- Side wall of a robot's lifting carriage. It closes the gap between the carriage plate and the column, and carries attachments.
- Datum: the column's front face, and the underside of the arm.
- The carriage plate's side edge lies 80 to 105 mm in front of the column, from 103 mm below the arm's underside to 417 above. It has two M5 threads, 92 mm out, at heights 84 and 238.
- A grease cartridge, seen from the side as 47 x 59 mm, enters the plate's edge sideways. It lies 58 to 105 mm out, at heights -79 to -20.
- On one side a service lock is welded on. It can carry the whole 4.3 kN of arm and load, at a point 40 mm behind the column's face. A light switch target and, on the other side, a cable duct are welded on too.
- The carriage runs past the column at 800 mm/s without touching.
- 40 a year, one for each side.

This is a flat plate, laser-cut from 6 mm S235, which welds to the carriage plate and the lock. It is 520 mm high, like the carriage plate, and 102 mm wide. That leaves 3 mm to the column's face.

The lock's load acts 120 mm behind the carriage plate's edge. Counting only the 436 mm of height above the cartridge, the stress there is 4,300 x 120 / (6 x 436² / 6), or under 3 MPa. Thickness is therefore a matter of welding and handling, not strength.

A notch of 48 x 61 mm, open at the front edge, lets the cartridge in from the side with 1 mm around it. Two 5.5 mm holes take screws into the plate's edge, which hold the cheek in place for welding. Everything is symmetrical through the thickness, so the same blank serves both sides.

CAD program (CadQuery, mm):

```python
"""Cheek. The column's front face lies at x = 110, the arm's underside at z = 0, and the middle of the plate's thickness at y = 0."""

import cadquery as cq

CLEAR = {4: 4.5, 5: 5.5, 6: 6.6, 8: 9, 10: 11, 12: 13.5, 16: 17.5, 20: 22}

COLUMN_FACE = 110
BAR_H = 30
BLOCK_H = 55
PLATE_X, PLATE_T, CARRIAGE_LOW, ARM_H = COLUMN_FACE + BAR_H + BLOCK_H, 20, -103, 417
ROOT_X = PLATE_X + PLATE_T
CHEEK_X = 113
CHEEK_T = 6
CHEEK_NOTCH_X = 167
CHEEK_NOTCH_Z = (-80, -19)
CHEEK_SCREWS = [(202, z) for z in (84, 238)]

cheek = (
    cq.Workplane("XZ")
    .polyline([
        (CHEEK_X, CARRIAGE_LOW),
        (ROOT_X, CARRIAGE_LOW),
        (ROOT_X, CHEEK_NOTCH_Z[0]),
        (CHEEK_NOTCH_X, CHEEK_NOTCH_Z[0]),
        (CHEEK_NOTCH_X, CHEEK_NOTCH_Z[1]),
        (ROOT_X, CHEEK_NOTCH_Z[1]),
        (ROOT_X, ARM_H),
        (CHEEK_X, ARM_H),
    ])
    .close()
    .extrude(CHEEK_T / 2, both=True)
    .faces("<Y")
    .workplane(origin=(0, 0, 0))
    .pushPoints(CHEEK_SCREWS)
    .hole(CLEAR[5])  # the screws hold it for welding
)

result = cheek
```
